This cap is the live end wall of a variable vacuum capacitor. It closes the vacuum, holds the fixed electrodes and passes 15 A rms at radio frequency to a clamp collar. Everything lies on one axis; distances run inward from the rear plate's face.

- **Collar:** 47 mm bore, from 0 to 17 mm, outside the cap.
- **Electrode carrier:** copper sleeve, 45.14 mm outside and 42 mm inside, with its end at 4.5 mm. The fixed electrodes, 54.8 mm across, start at 22.5 mm.
- **Earthed electrodes:** 56 mm across, coming as near as 27 mm. The test is 5 kV peak; allow 20 kV/mm.
- **Glass ring:** borosilicate (3.3 ppm/K), 69.4 to 75 mm in diameter, from 40.5 to 45.5 mm. The cap seals into it on a 71 mm circle, to 3.5 mm deep, and is annealed at 560 °C.

Outside is air at 1 bar. There is no pump, so nothing may leak. Yearly need: 500.

The glass seal decides the rim. Cooling from 560 °C, copper shrinks 13.7e-6 × 540 × 71 = 0.53 mm more than the glass. So the rim tapers to 0.05 mm at its tip and yields instead of cracking the glass. Where it leaves the glass it is 0.23 mm thick. Air pushes the cap inward with π/4 × 71² × 0.101 = 400 N, which is only 400 / (π × 71 × 0.23) = 8 MPa there.

Oxygen-free copper is soft enough for this, conducts well and brazes cleanly. At 500 a year I spin the cap from a disc, then turn the faces that fit or seal. The general wall is 1.5 mm, since sealing leaves it soft and it must hold the electrodes true.

The stub is 46.92 mm outside, which leaves room for silver plating in the collar. Its 45.2 mm socket ends on a shoulder that places the sleeve. The 0.86 mm wall between is backed by that sleeve. Further in, the cap widens to 64.5 mm inside, 4.25 mm clear of the earthed electrodes.

The model, in build123d:

```python
"""Fixed cap. Z = 0 is the inner face of its closed end, 3 mm in from the rear plate's face; Z points inward, to the rim."""

from math import radians, tan
from build123d import *

CAP_T = 1.5  # soft after sealing, so thick enough to keep the electrodes true through a knock
CAP_SKIM, COLLAR_PLAY = 0.3, 0.08  # turned off every spun face that fits or seals; the play has room for the silver
DRIVE_CAP_D = 51
DRIVE_RIM_D = 58
FIXED_CAP_D = 67.5
FIXED_RIM_D = 71
FIXED_CAP_L = 41
STUB_D, STUB_L, SHOULDER_AT = 47, 17.5, 19.5
FIXED_SEAT = (STUB_D - COLLAR_PLAY, 15)
DRIVE_CAP_R, STUB_R = (d / 2 + CAP_SKIM - CAP_T for d in (DRIVE_CAP_D, STUB_D))
STUB_BORE, STUB_STEP = 2 * (STUB_R + CAP_SKIM), 1.5  # the sleeve's seat and the height of its shoulder
FIXED_FLARE = (25, 35)
CAP_CORNER, SHOULDER_CORNER, FLARE_BLEND, RIM_BLEND = 3, 3, 12, 4
DRIVE_RIM_R, FIXED_RIM_R = (d / 2 - CAP_SKIM for d in (DRIVE_RIM_D, FIXED_RIM_D))
FIXED_CAP = ([(0, 0), (STUB_R, 0), (STUB_R, STUB_L), (FIXED_CAP_D / 2 - CAP_T, SHOULDER_AT),
              (FIXED_CAP_D / 2 - CAP_T, FIXED_FLARE[0]), (FIXED_RIM_R, FIXED_FLARE[1]), (FIXED_RIM_R, FIXED_CAP_L)],
             [CAP_CORNER, SHOULDER_CORNER, SHOULDER_CORNER, FLARE_BLEND, RIM_BLEND])
FEATHER, FEATHER_ANGLE, FEATHER_L = 0.05, 3, 10  # the rim is so thin that it yields to the cooling glass
FIXED_RUNOUT = (FIXED_CAP_D / 2 + FEATHER, 23)


def turned(points):
    """A solid of revolution about Z from (radius, height) corners."""
    with BuildPart() as body:
        with BuildSketch(Plane.XZ):
            Polygon(*points, align=None)
        revolve()
    return body.part


def rounded(points, radii):
    with BuildLine() as line:
        FilletPolyline(*points, radius=radii)
    return line.wire()


def spun(profile, wall):
    """Sheet of one thickness that lies on the outside of a mandrel's profile."""
    mandrel = rounded(*profile)
    with BuildPart() as shell:
        with BuildSketch(Plane.XZ):
            make_face(mandrel.offset_2d(wall, side=Side.RIGHT).edges())
        revolve()
    return shell.part


def tube(bore, outside, length):
    return turned([(bore / 2, 0), (outside / 2, 0), (outside / 2, length), (bore / 2, length)])


def feather(back):
    """Wall of a cap's thinned rim, so far back from its tip."""
    return FEATHER + back * tan(radians(FEATHER_ANGLE))


def rim_faces(profile, runout):
    """The bored and the turned face of a rim, from its tip. The thin wall runs on past the glass and down the flare."""
    foot, (spun_r, knee), (_, top) = profile[0][-3:]
    r, thin = spun_r + CAP_SKIM, top - FEATHER_L
    flare = r - (r - foot[0]) * (knee - thin) / (knee - foot[1])
    outside = [(inner + feather(top - z), z) for inner, z in ((r, top), (r, knee), (flare, thin))]
    return [(r, top), (r, knee), foot], [*outside, runout]


def cap(profile, runout):
    """The spun cup with its rim thinned from both sides."""
    inside, outside = rim_faces(profile, runout)
    (r, top), foot = inside[0], inside[-1][1]
    with BuildPart() as body:
        add(spun(profile, CAP_T))
        add(turned([*inside, (0, foot), (0, top)]), mode=Mode.SUBTRACT)
        add(turned([*outside, (r + CAP_T, runout[1]), (r + CAP_T, top)]), mode=Mode.SUBTRACT)
    return body.part


def skim(d, height):
    """What the lathe takes off a collar's seat."""
    return Pos(0, 0, -CAP_T) * tube(d, d + 2 * CAP_T, height + CAP_T)


with BuildPart() as body:
    add(cap(FIXED_CAP, FIXED_RUNOUT))
    add(skim(*FIXED_SEAT), mode=Mode.SUBTRACT)
    with Locations((0, 0, FIXED_CAP_L)):
        Hole(STUB_BORE / 2, FIXED_CAP_L - STUB_STEP)

result = body.part
```
